A robot's leg is held to its drive by six screws at the bottom of a round pocket. This cover hides them and keeps dirt out. Datum: the flat face round the pocket, z 0, positive outward.

- Pocket: 50 mm across, floor at z -7. An undercut of 51.6 mm runs from z -7 to z -5.
- The flat face is 70 mm across.
- A cable's channel crosses the pocket's wall between -30 and 0 degrees, measured from the leg's length, and needs that stretch free.
- Another link can sweep past at z 4; keep at least 1 mm clear of it.
- It goes on by hand and comes off with a small screwdriver, many times, without damage.
- It is in plain view and is painted to match the body.
- We need 400 a year, and there is no money for a mould.

With no mould allowed, sintered PA12 is the natural choice. It prints undercut clips without tooling, it is tough enough for them, and it takes paint.

The cap is a disc 64 mm across, with a 1.2 mm roof and a rim 2.5 mm high that rests on the flat face. Four clips reach into the pocket, each 9 mm wide and 1.3 mm thick. Their barbs stand 0.5 mm beyond the pocket's wall and catch in the undercut. Each clip is curved like the wall, so its stretched face lies 0.78 mm from the neutral line, more than half its thickness. Over a free length of about 6.8 mm, that bend strains the nylon by 3 x 0.78 x 0.5 / 6.8² = 2.5 %. It bears this repeatedly along its layers; across them sintered PA12 breaks at some 4 %, which is too near. The cap must therefore be built standing on edge, not lying flat, so that the layers run along all four clips.

The barb's back slopes, so a pull releases it. A notch under the rim, 8 mm wide and 1 mm high, takes the screwdriver right beside one clip. The first clip starts at 20 degrees and the others follow at quarter turns, so two of them straddle the cable. Nothing keys the cap in the round pocket, so the notch is the mark: put the cap on with it 30 degrees from the leg's length, on the side away from the cable. An error of 19 degrees either way still keeps the clips off the channel.

The part in CadQuery (millimetres):

```python
"""Hip cap. The flat face round the pocket, z 0 in the brief, lies at z = PAD_TOP here."""

import math
import cadquery as cq


def spaced(count, first=0):
    return [first + 360 * k / count for k in range(count)]


def section(corners, angle=360):
    """A round piece from its half section (radius, z)."""
    return cq.Workplane("XZ").polyline(corners).close().revolve(angle, (0, 0, 0), (0, 1, 0))


PAD_TOP = 97
POCKET_R = 25
POCKET_FLOOR = 90
CATCH_TOP = 92
CAP_R, CAP_TOP, CAP_WALL = 32, 99.5, 1.2
CLIP_COUNT, CLIP_TURN, CLIP_WIDTH, CLIP_THICK, CLIP_BARB = 4, 20, 9, 1.3, 0.5  # two clips straddle the cable's channel
PRY_NOTCH = (3.5, 8, 1)  # depth, width and height, under the cap's rim at one clip

roof, foot = CAP_TOP - CAP_WALL, POCKET_FLOOR + 0.3
arm = POCKET_R - 0.05
clip_angle = math.degrees(CLIP_WIDTH / POCKET_R)
clip = section(
    [(arm - CLIP_THICK, roof), (arm - CLIP_THICK, foot), (arm - 0.2, foot), (POCKET_R + CLIP_BARB, CATCH_TOP - CLIP_BARB - 0.1),
     (POCKET_R + CLIP_BARB, CATCH_TOP - CLIP_BARB), (arm, CATCH_TOP + 0.05), (arm, roof)],  # the barb's back slopes, so that the cap can be prised off
    clip_angle,
)

cap = (
    section([(0, roof), (CAP_R - 5, roof), (CAP_R - 5, PAD_TOP), (CAP_R, PAD_TOP), (CAP_R, CAP_TOP), (0, CAP_TOP)])
    .faces(">Z").edges().fillet(1.5)
)
for a in spaced(CLIP_COUNT, CLIP_TURN):
    cap = cap.union(clip.rotate((0, 0, 0), (0, 0, 1), a))

notch = (
    cq.Workplane("XY", origin=(CAP_R - PRY_NOTCH[0], 0, PAD_TOP))
    .box(*PRY_NOTCH, centered=(False, True, False))
    .rotate((0, 0, 0), (0, 0, 1), CLIP_TURN + clip_angle / 2)
)
cap = cap.cut(notch)

result = cap
```
